- A pinion that turns on a fixed 3 mm axle, carries a driven wheel and drives the next one.
- Datum: the end of a spacer sleeve on the axle. A second sleeve begins 11.0 mm further on.
- Runs on two bronze bushes, 4 mm outside and 5 mm long, pressed into it.
- Carried wheel: hardened steel, bore 6 mm H5, 3.5 mm wide, front face 6.8 mm from the datum.
- Driven wheel: module 0.6, 38 teeth, 20 degrees, shift −0.4, centre distance 15 mm, lying 0.5 to 5.5 mm from the datum.
- Torque up to 0.71 N m for two seconds, about 375 rpm, both directions.
- Closed, greased gear room.
- 4,000 a year.

Fifty teeth fit the 15 mm centre distance at module 0.6, which leaves 12 for the pinion. That few would be undercut, so the profile is shifted by +0.4.

The torque puts 0.71 N m / 3.6 mm = 197 N on a tooth, about 230 MPa at the root over a 5 mm face. I use 16MnCr5, case-hardened.

The wheel is separate because a hob cannot run out against it. It sits on a 6.02 mm spigot, just under the 6.18 mm root diameter, so the hob passes over freely. Spigot and 4 mm bore are ground after hardening. The 0.02 mm press fit carries the torque, and 1.1 mm of steel remains between bore and roots.

Teeth 6.6 mm long cover the driven wheel at both ends. With the 3.9 mm spigot the piece is 10.5 mm long, which gives 0.5 mm of end play between the sleeves.

CAD program (CadQuery, mm):

```python
"""Third pinion.

z = 0 is the toothed end, 0.2 mm from the brief's datum; the spigot points away from the datum.
The z values in the Gear tuples are places along the whole drive and are not used here.
"""

import math
import cadquery as cq


class Axle:
    def __init__(self, d, bush_d, bush_l, seat_d):
        self.d, self.bush_d, self.bush_l, self.seat_d = d, bush_d, bush_l, seat_d


class Gear:
    def __init__(self, module, teeth, shift, width, bore, z):
        self.module, self.teeth, self.shift = module, teeth, shift
        self.width, self.bore, self.z = width, bore, z


LEAD_IN = 0.3
SIDE_AXLE = Axle(3, 4, 5, 6)
PRESSURE_ANGLE, SHIFT, THINNING, LEAST_THINNING = 20, 0.4, 0.08, 0.04
SECOND_WHEEL = Gear(0.5, 46, -SHIFT, 3.5, 6, 28.6)
THIRD_PINION = Gear(0.6, 12, SHIFT, 6.6, SIDE_AXLE.bush_d, 22)
THIRD_SPIGOT = 3.9
SECOND_SEAT_D = SECOND_WHEEL.bore + 0.02


def tip_diameter(gear):
    return gear.module * (gear.teeth + 2 + 2 * gear.shift)


def thinning(gear):
    return max(THINNING * gear.module, LEAST_THINNING)


def polar(radius, angle):
    return radius * math.cos(angle), radius * math.sin(angle)


def tooth_outline(gear):
    """Involute teeth, thinned for backlash, with one tooth on +X."""
    pressure = math.radians(PRESSURE_ANGLE)
    pitch_r, tip_r = gear.module * gear.teeth / 2, tip_diameter(gear) / 2
    base_r, root_r = pitch_r * math.cos(pressure), tip_r - 2.25 * gear.module
    thickness = gear.module * (math.pi / 2 + 2 * gear.shift * math.tan(pressure)) - thinning(gear)

    def half_angle(radius):
        roll = math.acos(min(base_r / radius, 1))
        return thickness / (2 * pitch_r) + math.tan(pressure) - pressure - math.tan(roll) + roll

    radii = [root_r + (tip_r - root_r) * step / 6 for step in range(7)]
    pitch = 2 * math.pi / gear.teeth
    outline = cq.Workplane("XY").moveTo(*polar(root_r, -half_angle(root_r)))
    for tooth in range(gear.teeth):
        rising = [polar(r, tooth * pitch - half_angle(r)) for r in radii]
        falling = [polar(r, tooth * pitch + half_angle(r)) for r in reversed(radii)]
        outline = (
            outline.spline(rising[1:], includeCurrent=True)
            .lineTo(*falling[0])
            .spline(falling[1:], includeCurrent=True)
            .lineTo(*polar(root_r, (tooth + 1) * pitch - half_angle(root_r)))
        )
    return outline.close()


gear = THIRD_PINION
hub_d = SECOND_SEAT_D
hub_l = THIRD_SPIGOT

result = (
    tooth_outline(gear)
    .extrude(gear.width)
    .faces(">Z")
    .workplane()
    .circle(hub_d / 2)
    .extrude(hub_l)
    .faces(">Z")
    .edges()
    .chamfer(LEAD_IN)
    .faces(">Z")
    .workplane()
    .cskHole(gear.bore, gear.bore + 2 * LEAD_IN, 90)
)
```
